- Main carrier of a 1U router: 6 kg complete, hung from two front ears. 12,000 a year.
- Datum (x,y,z): centre, rear outer face, underside; mm.
- Cover: skirts' inner faces x ±219; M3 at y 25/160, z 35. Rear lip: M3 at x -162.2/-62.2/37.8/162, 3 mm studs at x -112.2/-12.2/87.8, all z 37.2. Countersunk holes in the lip at x ±214.6, z 34.6 need 2.2 mm pilot holes behind them.
- One more 3 mm stud, pressed into the rear wall itself: x -12.2, z 6.8.
- Six 40 mm fans: x from -187.2, pitch 50, z 21.8; two diagonal 4 mm screws each, 32 square. Keep fingers out.
- Supply exhaust: x 102–206, z 4–37.
- Ears: M4 at y 204/224, z 11.8/31.8.
- Panel, M3: underneath at x -207/-125/-54/17/88, y 236; left wall z 21.8.
- Welded bays: 4.3 holes at x 124.3/184.3, y 68/198.
- Boards at z 5, M3 posts: (-205,40) (-62,40) (80,40) (-74,175) (-14,175) (-192,220) (76,208) (-203,76) (-35,76) (88,76) (108,10) (207,10) (154.5,33); round (-100,125) and (30,125): (0,±24) (±49,±32).
- Screws from below: x -133.5/-73.75/-14.25/46, y 224.

Floor, sides and rear wall are one 1 mm galvanised sheet, so the ears' load runs straight into the floor. The rear wall alone has six grilles and some 300 vent cells, so I punch it on a turret and fold it on a brake instead of paying for one huge die. It is then powder coated.

Grille cells are 4 mm across flats at 5 mm pitch: fingers stay out, the webs are as wide as the sheet is thick, and (4/5)² = 64% of the full honeycomb is open. The supply vent has finer 2.6 mm cells.

Each side wall folds a tab behind the rear wall, and a rivet closes the corner. Cover screws get tapped collars 2.1 mm long, about four turns of M3 where bare sheet gives two. Fan screws are countersunk so that the cover's lip lies flat over the upper ones.

The walls stand 0.2 mm inside the cover's skirts. Eleven dimples a side, 17 mm apart, bridge that gap. Four more in the floor locate the bays for welding.

CAD program (CadQuery, mm):

```python
"""Base."""

from math import cos, radians, sin, sqrt
import cadquery as cq

WIDTH, HEIGHT = 440, 43.6
DEPTH = 243  # rear wall to front face
T, BEND_R = 1, 0.8
BEND = T + BEND_R  # outside radius
RELIEF = BEND + T / 2
MID_Z = HEIGHT / 2
PLAY, DIMPLE_D = 0.2, 3  # between sheets that nest, and the dimples that bridge it
SIDE_X = WIDTH / 2 - T - PLAY  # outside of the base
INNER_X = SIDE_X - T
WALL_Z = HEIGHT - BEND
COLLAR_H = {3: 1.1}  # tapped collars, by thread
CLINCH_NUTS = {4: (5.4, 7.9), 5: (6.4, 8.7)}  # shank and body, by thread
SINK_DEPTH = 0.7
FAN_HOLES = 32
FAN_PITCH = 50
FAN_XS = [-187.2 + i * FAN_PITCH for i in range(6)]
GRILLE_D, GRILLE_H, GRILLE_DIAGONAL, GRILLE_PITCH = 39.2, 36, 36.8, 5
GRILLE_CELL = GRILLE_PITCH - T
VENT_X, VENT_Z, VENT_PITCH, VENT_CELL, VENT_COLUMNS, VENT_ROWS = 102.6, 35.7, 3.6, 2.6, 29, 11
NOTCH_W, NOTCH_SPAN = 1.6, 8.5  # bend reliefs beside the fan screws
CORNER_X, CORNER_Z, CORNER_TAB_H = 212.5, 15.5, 18
RIVET_HEAD = 5.2
TAB_GAP = 0.1
RIVET_D = RIVET_HEAD - 2 * SINK_DEPTH
PILOT_X, PILOT_Z = 214.6, 34.6
LIP_END_X = 208
LIP_TAB_X = 162
LIP_TAB_Z = 31.7
LIP_SCREW_Z, LOW_STUD_Z = 37.2, 6.8
STUD_SHANK = 3
SKIRT_END_Y, FLANGE = 195, 12
EAR_SCREWS = [(y, z) for y in (-39, -19) for z in (-10, 10)]
PSU_W = 50.5
BAY_W, BAY_PITCH = PSU_W + 0.5, 60
BAY_X = INNER_X - 2 * BAY_PITCH  # outside of the first bay
BAY_XS = [BAY_X + T + BAY_W / 2 + i * BAY_PITCH for i in range(2)]
BAY_PEGS, BAY_PEG_H = (-45, -175), 0.6  # dimples in the base locate the bays for welding
CHIPS = [(-100, 125), (30, 125)]  # packet chip, processor
BOARD_SCREWS = [(-205, 40), (-62, 40), (80, 40), (-74, 175), (-14, 175), (-192, 220), (76, 208)]
BOARD_SCREWS += [(x, y + v) for x, y in CHIPS for v in (-24, 24)]  # these carry the board against the sink springs
BOARD_NUTS = [(x, 224) for x in (-133.5, -73.75, -14.25, 46)]
POWER_SCREWS = [(108, 10), (207, 10), (154.5, 33)]
BAFFLE_FEET = [(x, 76) for x in (-203, -35, 88)]
SINK_HOLES = [(x, y) for x in (-49, 49) for y in (-32, 32)]
SINK_SCREWS = [(x + u, y + v) for x, y in CHIPS for u, v in SINK_HOLES]
STANDOFFS = BOARD_SCREWS + BAFFLE_FEET + SINK_SCREWS + POWER_SCREWS
PANEL_SCREW_XS = (-207, -125, -54, 17, 88)
PANEL_SCREW_Y = DEPTH - 7
DOWN = (180, 0, 0)
REARWARD = (90, 0, 0)
GAP_XS = [x + FAN_PITCH / 2 for x in FAN_XS]
LIP_SEATS = [cq.Location((x, -T, LIP_SCREW_Z), REARWARD) for x in GAP_XS[::2] + [LIP_TAB_X]]
LIP_STUDS = [cq.Location((x, -T, LIP_SCREW_Z), REARWARD) for x in GAP_XS[1::2]]
LOW_STUD = cq.Location((GAP_XS[3], 0, LOW_STUD_Z), REARWARD)
FAN_SEATS = [
    cq.Location((x + s * FAN_HOLES / 2, 0, MID_Z - s * FAN_HOLES / 2), REARWARD) for x in FAN_XS for s in (1, -1)
]
PILOT_SEATS = [cq.Location((s * PILOT_X, -T, PILOT_Z), REARWARD) for s in (-1, 1)]
CORNER_SEATS = [cq.Location((s * CORNER_X, 0, CORNER_Z), REARWARD) for s in (-1, 1)]
SKIRT_SEATS = [cq.Location((s * WIDTH / 2, y, 35), (0, s * 90, 0)) for s in (-1, 1) for y in (25, 160)]
FLOOR_SEATS = [cq.Location((x, PANEL_SCREW_Y, 0), DOWN) for x in PANEL_SCREW_XS]
NUT_SEATS = [cq.Location((x, y, 0), DOWN) for x, y in BOARD_NUTS]
END_SEAT = cq.Location((-SIDE_X, PANEL_SCREW_Y, MID_Z), (0, -90, 0))
EAR_SEATS = [
    cq.Location((s * SIDE_X, DEPTH + y, MID_Z + z), (0, s * 90, 0)) for s in (-1, 1) for y, z in EAR_SCREWS
]


def behind(seats, depth):
    return [seat * cq.Location((0, 0, -depth)) for seat in seats]


BASE_COLLARS = {3: behind(LIP_SEATS, T) + behind(SKIRT_SEATS, T + PLAY)}
BASE_SINKS = {6: FAN_SEATS, 5.5: FLOOR_SEATS + NUT_SEATS + [END_SEAT], RIVET_HEAD: CORNER_SEATS}
BASE_DIMPLES = {
    PLAY: [cq.Location((s * SIDE_X, y, 35), (0, s * 90, 0)) for s in (-1, 1) for y in range(16, SKIRT_END_Y, 17)],
    BAY_PEG_H: [cq.Location((x, DEPTH + y, T)) for x in BAY_XS for y in BAY_PEGS],
}


def block(x0, x1, y0, y1, z0, z1):
    middle = ((x0 + x1) / 2, (y0 + y1) / 2, (z0 + z1) / 2)
    return cq.Workplane("XY", origin=middle).box(abs(x1 - x0), abs(y1 - y0), abs(z1 - z0))


def folded(outside, inside, bends):
    """Sheet left between two blocks, bent along the selected edges."""
    return outside.edges(bends).fillet(BEND).cut(inside.edges(bends).fillet(BEND_R))


def placed(solid, seats):
    return cq.Workplane("XY").newObject([solid.moved(seat) for seat in seats])


def pin(d, depth):
    return cq.Solid.makeCylinder(d / 2, depth, cq.Vector(0, 0, -depth))


def holes(body, seats, d, depth=T):
    return body.cut(placed(pin(d, depth), seats))


def collars(body, table):
    for d, seats in table.items():
        body = body.union(placed(pin(d + T, T + COLLAR_H[d]), seats))
        body = holes(body, seats, d, T + COLLAR_H[d])
    return body


def countersinks(body, table):
    for d, seats in table.items():
        sink = cq.Solid.makeCone(d / 2 - SINK_DEPTH, d / 2, SINK_DEPTH, cq.Vector(0, 0, -SINK_DEPTH))
        body = body.cut(placed(sink, seats))
        body = holes(body, seats, d - 2 * SINK_DEPTH)
    return body


def dimples(body, table):
    for h, seats in table.items():
        dimple = cq.Solid.makeCone(DIMPLE_D / 2 + h, DIMPLE_D / 2, h)
        body = body.union(placed(dimple, seats)).cut(placed(dimple, behind(seats, T)))
    return body


def hexagon(flats, turn=0):
    """Closed outline, by the width over flats."""
    r = flats / sqrt(3)
    angles = [radians(turn + 60 * (i % 6)) for i in range(7)]
    return [(r * cos(a), r * sin(a)) for a in angles]


def grille():
    """Honeycomb over one fan; the rim cells open out to a circle with flats."""
    step = GRILLE_PITCH * sqrt(3) / 2
    cells = [(i * step, j * GRILLE_PITCH / 2) for i in range(-4, 5) for j in range(-7, 8) if (i + j) % 2 == 0]
    cells = [(x, z) for x, z in cells if sqrt(x**2 + z**2) < GRILLE_D / 2 + 0.5]
    rim = [(s * (4 * step + 1.5), j * GRILLE_PITCH) for s in (-1, 1) for j in (-1, 0, 1)]
    rim += [(s * (2 * step + 1), v * (3 * GRILLE_PITCH + sqrt(3))) for s in (-1, 1) for v in (-1, 1)]
    flats = [
        cq.Location((0, 0, 0), (0, 0, a)) * cq.Location((GRILLE_DIAGONAL / 2 + 1, 0, 0)) for a in (45, 135, 225, 315)
    ]
    return (
        cq.Sketch()
        .push(cells + rim)
        .polygon(hexagon(GRILLE_CELL))
        .reset()
        .circle(GRILLE_D / 2, mode="i")
        .rect(GRILLE_D, GRILLE_H, mode="i")
        .push(flats)
        .rect(2, 5.5, mode="s")
        .reset()
    )


def vent():
    """Fine honeycomb behind the supplies; its edge cells are squared off."""
    rows = [VENT_Z - j * VENT_PITCH * sqrt(3) / 2 for j in range(VENT_ROWS)]
    cells = [(VENT_X + (i + (j + 1) % 2 / 2) * VENT_PITCH, z) for j, z in enumerate(rows) for i in range(VENT_COLUMNS)]
    left, right, tip = VENT_X, VENT_X + (VENT_COLUMNS - 0.5) * VENT_PITCH, VENT_CELL / sqrt(3)
    bottom = rows[-1] - tip / 2
    return (
        cq.Sketch()
        .push([(x, z) for x, z in cells if abs(x - LIP_TAB_X) > 5 or z < LIP_TAB_Z])
        .polygon(hexagon(VENT_CELL, 30))
        .push([(left - 0.5, z) for z in rows[1::2]] + [(right + 0.5, z) for z in rows[::2]])
        .rect(1, 2 * tip)
        .push([((left + right) / 2, (bottom + HEIGHT) / 2)])
        .rect(right - left + 2, HEIGHT - bottom, mode="i")
        .reset()
    )


tab_y = T + TAB_GAP
tab_z = (CORNER_Z - CORNER_TAB_H / 2, CORNER_Z + CORNER_TAB_H / 2)

# floor and side walls, then the rear wall
base = folded(
    block(-SIDE_X, SIDE_X, RELIEF, DEPTH, 0, WALL_Z),
    block(-INNER_X, INNER_X, RELIEF, DEPTH, T, WALL_Z),
    "|Y and <Z",
)
base = base.union(
    folded(
        block(RELIEF - SIDE_X, SIDE_X - RELIEF, 0, FLANGE, 0, WALL_Z),
        block(RELIEF - SIDE_X, SIDE_X - RELIEF, T, FLANGE, T, WALL_Z),
        "|X and <Y and <Z",
    )
)
base = base.union(block(0.5 - INNER_X, INNER_X - 0.5, 0, T, RELIEF, WALL_Z))

for s, side in ((-1, "<X"), (1, ">X")):  # each side wall folds a tab behind the rear wall
    tab = folded(
        block(s * LIP_END_X, s * SIDE_X, tab_y, FLANGE, *tab_z),
        block(s * LIP_END_X, s * INNER_X, tab_y + T, FLANGE, *tab_z),
        f"|Z and <Y and {side}",
    )
    base = (
        base.union(block(s * INNER_X, s * SIDE_X, 0, RELIEF, RELIEF, WALL_Z))
        .cut(block(s * INNER_X, s * SIDE_X, 0, RELIEF + tab_y, tab_z[0] - 1.5, tab_z[1] + 1.5))
        .union(tab)
    )

notch_xs = [x + s * FAN_HOLES / 2 + v * NOTCH_SPAN / 2 for x in FAN_XS for s in (-1, 1) for v in (-1, 1)]
base = base.cut(
    cq.Workplane("XY", origin=(0, RELIEF / 2, BEND / 2))
    .pushPoints([(x, 0) for x in notch_xs])
    .box(NOTCH_W, RELIEF, BEND, combine=False)
)

base = collars(base, BASE_COLLARS)
base = countersinks(base, BASE_SINKS)
base = dimples(base, BASE_DIMPLES)
base = holes(base, behind(CORNER_SEATS, T), RIVET_D, 2 * T)
base = holes(base, behind(PILOT_SEATS, T), 2.2)
base = holes(base, behind(LIP_STUDS, T), STUD_SHANK + 0.4)
base = holes(base, [LOW_STUD], STUD_SHANK)
base = holes(base, EAR_SEATS, CLINCH_NUTS[4][0])
base = holes(base, [cq.Location((x, y, T)) for x, y in STANDOFFS], 4.2)

fan_openings = (
    cq.Workplane("XZ", origin=(0, -T / 2, 0))
    .pushPoints([(x, MID_Z) for x in FAN_XS])
    .placeSketch(grille())
    .extrude(-2 * T, clean=False)
)
vent_openings = cq.Workplane("XZ", origin=(0, -T / 2, 0)).placeSketch(vent()).extrude(-2 * T, clean=False)
base = base.cut(fan_openings, clean=False).cut(vent_openings, clean=False)

result = base
```
